The table of a gear measuring machine is turned by a torque motor that has no housing. This part hangs its stator under the spindle housing. Depths are from the housing's underside.

- Housing: a downward rim, 226.05 mm inside and 5 mm deep; six M6 threads on a 208 mm circle, one of them 15° clockwise from the encoder's cable, seen from above.
- Inside: an encoder 170 mm across down to 40 mm, with its cable leaving sideways at 52 mm; then a lock nut 105 mm across down to 67 mm.
- Stator: stack 115 mm across, from 80 to 130 mm deep. Windings 109.4 mm across stand out 6.5 mm at both ends. Only the outer 2.8 mm of the stack's end faces may be touched.
- A ring, 111 to 140 mm, clamps the stack from below with six M5 screws on 128 mm.
- Air gap to the rotor: 0.6 mm. Peak torque: 23 N m.
- Room: 232 mm bore down to 120 mm, 180 mm below that.
- 40 a year.

The stator has to sit centred round the rotor, below an encoder that is wider than itself. That makes a stepped pot, turned from aluminium bar in two chuckings, with the holes drilled on the mill.

The 226 mm flange has 0.05 mm of play in the housing's rim, and the 115.05 mm bore has the same round the stator. Together they can put it 0.05 mm off centre, a twelfth of the air gap.

The upper body is bored 176 mm, 3 mm clear of the encoder all round, and a 24 mm hole in its side lets the cable out. The 111 mm opening in the floor passes the windings, and leaves a 2 mm ledge that bears on the stack's bare rim only.

The bore ends at 129.5 mm, so the stack stands out 0.5 mm and the ring clamps the stack, not the seat. Peak torque puts 23 / 0.104 / 6 = 37 N on each flange screw, which aluminium carries easily.

The part in OpenSCAD (millimetres):

```openscad
// Motor seat.

$fn = 96;

SEAT_FLANGE_D = 226;
STATOR_D = 115;
STATOR_H = 50;
STATOR_DROP = 130;
GLAND_T = 10;
GLAND_GAP = 0.5;  // the stator stands out of its seat, so that the gland clamps it
SEAT_EXIT_D = 24;

MOTOR_SEAT_SCREW_CLEARANCE = 6.6;  // M6
MOTOR_SEAT_SCREW_GRIP = 10;
GLAND_SCREW_D = 5;
GLAND_SCREW_LENGTH = 20;

shoulder = STATOR_H - STATOR_DROP;
end = GLAND_GAP - STATOR_DROP;
seat_d = STATOR_D + 0.05;
thread_depth = ceil(GLAND_SCREW_LENGTH - (GLAND_T + GLAND_GAP) + GLAND_SCREW_D / 4);
eps = 0.01;

module circle_of(diameter, count, start = 0) {
    for (k = [0 : count - 1])
        rotate([0, 0, start + 360 * k / count])
            translate([diameter / 2, 0, 0])
                children();
}

// A profile of [diameter, z], revolved about z.
module turned(points) {
    rotate_extrude($fn = 360)
        polygon([for (p = points) [p[0] / 2, p[1]]]);
}

difference() {
    turned([
        [176, 0], [SEAT_FLANGE_D - 1, 0], [SEAT_FLANGE_D, -0.5], [SEAT_FLANGE_D, -10],
        [190, -10], [190, shoulder + 2], [186, shoulder], [140, shoulder],
        [140, end], [seat_d + 1, end], [seat_d, end + 1], [seat_d, shoulder],
        [111, shoulder], [111, shoulder + 10], [176, shoulder + 10]
    ]);

    // for the encoder's cable
    translate([-95 - eps, 0, -52])
        rotate([0, 90, 0])
            cylinder(d = SEAT_EXIT_D, h = 12 + eps);

    // clearance holes in the flange
    circle_of(208, 6, start = -15)
        translate([0, 0, -MOTOR_SEAT_SCREW_GRIP - eps])
            cylinder(d = MOTOR_SEAT_SCREW_CLEARANCE, h = MOTOR_SEAT_SCREW_GRIP + 2 * eps);

    // tapped holes for the gland
    circle_of(128, 6)
        translate([0, 0, end - eps])
            cylinder(d = GLAND_SCREW_D, h = thread_depth + eps);
}
```
